This hood closes the top of the outer vapour space in a diffusion pump's jet stack, so that vapour rising to it can leave only through a ring jet. It also holds up the central tube that feeds the top jet. Heights are from the top of the lip under it.

- Lip: flat between radii 109 and 135 mm, on a cylinder of radius 135. Three spacers on it, 10 mm across and 4 high, set the jet's gap, at radius 119 and 60, 180 and 300°. M5 screws come from above.
- Tube: aluminium, 90 mm outside, on the axis. It passes through and hangs clear of the floor. It brings 40 N from a spring and about 20 N of weight, all downward. No vapour may pass round it.
- Drip shield: it stands over the hood on further 4 mm spacers, on the same screws.

The jet must be sent down and outward, to a cooled wall at radius 270. Silicone oil vapour, up to 240 °C, in vacuum. Plan for 150 a year.

Two things shape this hood: a 4 mm jet gap at its outer part and 60 N from a tube at its centre. It is spun from 2 mm aluminium, which can be welded to the aluminium tube. That weld also seals the joint; the hole is 90.4 mm, or 0.2 mm clear a side.

From a narrow flat rim round the tube, the sheet goes down as a steep cone, 30° from the vertical, to a flat shoulder. The cone passes the tube's load down mainly along the sheet. A flat disc would take it all in bending, and its sag would alter the jet's gap.

The shoulder lies on the spacers, with 5.5 mm holes for the M5 screws, and is flat on top for the drip shield's spacers. The throat is 2π × 109 × 4 = 2,740 mm².

A skirt flares outward at 30° and ends 32 mm below the shoulder's underside, at an inside radius of 155.5 mm. The ring between it and the 135 mm cylinder is 18,700 mm², nearly seven times the throat, so the vapour expands on its way down.

CAD program (OpenSCAD, mm):

```openscad
// Second stage. z = 0 is the underside of the pump; the top of the lip under this hood is at z = 875.

$fn = 180;

WELD_GAP = 0.2;
NOZZLE_2 = [135, 875];
NOZZLE_1 = [45, 1140];
JET_T = 2;
JET_CORNER = 4;
JET_GAP = 4;
JET_SLOPE = tan(30);
SHOULDER = 34;
SKIRT = 32;
SCREW_INSET = 16;
JET_SCREW_AZ = [60, 180, 300];
STEP = JET_T + JET_GAP;
CHIMNEY_D = 2 * NOZZLE_1[0];
CLEAR_5 = 5.5;  // clearance hole
ARC_STEPS = 6;
eps = 0.1;

function heading(a, b) = atan2(b[1] - a[1], b[0] - a[0]);
function left(angle) = [-sin(angle), cos(angle)];

// The corner at b as an arc, on the face that lies t to the left of the line.
function bend(a, b, c, t) =
    let (
        h1 = heading(a, b),
        h2 = heading(b, c),
        turn = sign(h2 - h1),
        r = JET_CORNER + (turn > 0 ? JET_T : 0),
        centre = b + turn * r * (left(h1) + left(h2)) / (1 + cos(h2 - h1))
    )
    [for (i = [0:ARC_STEPS])
        centre - (turn * r - t) * left(h1 + (h2 - h1) * i / ARC_STEPS)];

// The line with its corners rounded, so that the sheet bends at JET_CORNER either way.
function mandrel(line, t = 0) =
    let (n = len(line))
    [
        line[0] + t * left(heading(line[0], line[1])),
        for (i = [1:n - 2]) each bend(line[i - 1], line[i], line[i + 1], t),
        line[n - 1] + t * left(heading(line[n - 2], line[n - 1]))
    ];

module spun(line) {
    inside = mandrel(line);
    outside = mandrel(line, JET_T);
    rotate_extrude()
        polygon(concat(inside, [for (i = [len(outside) - 1:-1:0]) outside[i]]));
}

// From the radius neck: a cone, the shoulder over a nozzle's lip, and the skirt that turns the jet down.
function hood(nozzle, neck) =
    let (r = nozzle[0], z = nozzle[1] + JET_GAP)
    [
        [neck, z + (r - SHOULDER - neck) / JET_SLOPE],
        [r - SHOULDER, z],
        [r + JET_T, z],
        [r + JET_T + SKIRT * JET_SLOPE, z - SKIRT]
    ];

function topped(hole, line) = concat([[hole / 2, line[0][1]]], line);

module jet_screws(nozzle, lift = 0) {
    for (az = JET_SCREW_AZ)
        rotate([0, 0, az])
            translate([nozzle[0] - SCREW_INSET, 0, nozzle[1] + lift])
                children();
}

difference() {
    spun(topped(CHIMNEY_D + 2 * WELD_GAP, hood(NOZZLE_2, NOZZLE_1[0] + 2 * STEP)));
    jet_screws(NOZZLE_2, STEP)
        translate([0, 0, -STEP])
            cylinder(d = CLEAR_5, h = STEP + eps);
}
```
